Five upright frames inside a drone's pod must stand in line while the pod is glued together. One member along each side of the waist does this and locates the firewall.

- Datum: x aft from a point 21 mm ahead of the pod's nose, y from the centreline; the member lies in the plane of the shells' waist seam.
- Frames, 4 mm thick, centred at x 200, 453, 812, 1,285 and 1,540. They can be slotted from their outer edge. Trays and side plates fitted between them set their spacing.
- Firewall: front face at x 1,640.1, 6 mm thick, with a slot 8.4 x 4.4 mm at y 51.
- Shell outside at the waist: y 118, 134, 132, 113, 85 and 62 at x 300, 550, 850, 1,200, 1,450 and 1,640. The wall is 1.6 mm, with 0.4 mm of seam tape inside it.
- Governing load: a 20 N sideways knock between frames before the shells are on. Bonded shells carry the flight loads.
- Fuel vapour is possible.
- 200 a year, for both sides.

This is a long, flat, curved strip that must hold five frames in line, sideways and in height. It has no notches, so it does not fix them along x: the trays and side plates do that, and the strip is glued in with its nose end 10 mm ahead of the first frame's front face. Plywood 4 mm thick suits it: the laser cuts the whole outline in one pass, the strip glues well to the frames, and varnish can keep fuel out. A flat part also turns over to serve the other side.

The strip runs from x 188 to 1,646 and is about 16 mm wide. A 20 N knock in the middle of the longest bay, 473 mm, gives 2.4 N m at most, or 14 MPa across that width.

The outer edge follows the shell about 0.9 mm inside its wall, so the seam tape passes. The inner edge runs parallel to the centreline for 12 mm each side of every frame, so each frame needs only a slot of constant depth. An 8 mm tenon at the tail ends flush with the firewall's back face and sets its place.

The part in FreeCAD (millimetres):

```python
"""Longeron."""

import math

import FreeCAD as App
import Part
from FreeCAD import Vector

BOND = 0.1  # glue line on cut and printed faces
FILLET_GAP = 0.6  # room for epoxy between a hard part and the free side of a skin
POD_WALL = 1.6
PLY = 4
POD = [(20, 90, 260, 432), (300, 118, 234, 478), (550, 134, 212, 508), (850, 132, 196, 502), (1200, 113, 192, 448), (1450, 85, 207, 398), (1640, 62, 227, 352)]
POD_NOSE = 150
POD_MID = 315
POD_END = POD[-1][0]
FRAME_X = {"nose": 200, "gear": 453, "wing": 812, "leg": 1285, "tail": 1540}
FIREWALL, TENON_Y, TENON_W = 6, 51, 8
LONGERON_W = 16


def blend(rows, count):
    """Rows at even steps, on curves that pass through the given ones and never overshoot them."""
    steps = [math.hypot(b[0] - a[0], max(abs(v - u) for u, v in zip(a[1:], b[1:]))) for a, b in zip(rows, rows[1:])]
    rates = [[(v - u) / h for u, v in zip(a, b)] for a, b, h in zip(rows, rows[1:], steps)]
    slopes = [rates[0], *([2 * p * q / (p + q) if p * q > 0 else 0 for p, q in zip(a, b)] for a, b in zip(rates, rates[1:])), rates[-1]]
    out = []
    for i in range(count):
        s, k = i * sum(steps) / (count - 1), 0
        while k < len(steps) - 1 and s > steps[k]:
            s, k = s - steps[k], k + 1
        t, h = s / steps[k], steps[k]
        out.append(tuple((1 + 2 * t) * (1 - t) ** 2 * a + t * (1 - t) ** 2 * h * p + t * t * (3 - 2 * t) * b + t * t * (t - 1) * h * q for a, b, p, q in zip(rows[k], rows[k + 1], slopes[k], slopes[k + 1])))
    return out


def row_at(rows, s):
    """The row at station s, on the straight line between its neighbours."""
    k = min(max(sum(r[0] <= s for r in rows), 1), len(rows) - 1)
    a, b = rows[k - 1], rows[k]
    return tuple(u + (v - u) * (s - a[0]) / (b[0] - a[0]) for u, v in zip(a, b))


def hull_rows(rows, nose, wall, count):
    """Rows (x, y0, y1, z0, z1) with a domed nose, drawn in by the wall."""
    if nose:
        x, y0, y1, z0, z1 = rows[0]
        y, half = (y0 + y1) / 2, (y1 - y0) / 2
        rows = [(x + nose * (1 - math.sqrt(1 - f * f)), y - half * f, y + half * f, z0 * f, z1 * f) for f in (0.12, 0.25, 0.4, 0.55, 0.7, 0.82, 0.9, 0.96)] + rows[1:]
    rows, out = blend(rows, count), []
    for k, r in enumerate(rows):
        a, b = rows[max(k - 1, 0)], rows[min(k + 1, count - 1)]
        slopes = [math.atan2(b[i] - a[i], b[0] - a[0]) * (-1) ** i for i in range(1, 5)]
        lean = sum(slopes) / 4 if k < count - 1 else 0
        out.append((r[0] + wall * math.sin(lean), *(r[i] - (-1) ** i * wall * (1 - math.sin(lean) * math.sin(s)) / math.cos(s) for i, s in enumerate(slopes, 1))))
    return out


def pod_rows(wall=0):
    return hull_rows([(x, -w, w, low - POD_MID, top - POD_MID) for x, w, low, top in POD], POD_NOSE, wall, 48)


def longeron_y(x):
    """Outer and inner edge of the starboard longeron; the inner one is level where it crosses a frame."""
    outer = row_at(pod_rows(POD_WALL + FILLET_GAP), x)[2] - 0.3
    return outer, round(outer - LONGERON_W)


stations = [FRAME_X["nose"] - 12 + (POD_END - FRAME_X["nose"] + 12) * k / 40 for k in range(41)]
inner = [(POD_END, longeron_y(POD_END)[1])] + [(x + dx, longeron_y(x)[1]) for x in FRAME_X.values() for dx in (12, -12)]
inner += [(x, longeron_y(x)[1]) for x in (320, 620, 1000, 1150, 1410)]
tenon_end = POD_END + FIREWALL + BOND
tenon = [
    (POD_END, TENON_Y + TENON_W / 2),
    (tenon_end, TENON_Y + TENON_W / 2),
    (tenon_end, TENON_Y - TENON_W / 2),
    (POD_END, TENON_Y - TENON_W / 2),
]

outer = [Vector(x, longeron_y(x)[0], -PLY / 2) for x in stations]
edge = Part.BSplineCurve()
edge.interpolate(outer)
sides = Part.makePolygon([outer[-1], *(Vector(x, y, -PLY / 2) for x, y in tenon + sorted(inner, reverse=True)), outer[0]])
profile = Part.Face(Part.Wire([edge.toShape()] + sides.Edges))
longeron = profile.extrude(Vector(0, 0, PLY))

result = longeron
Part.show(result)
```
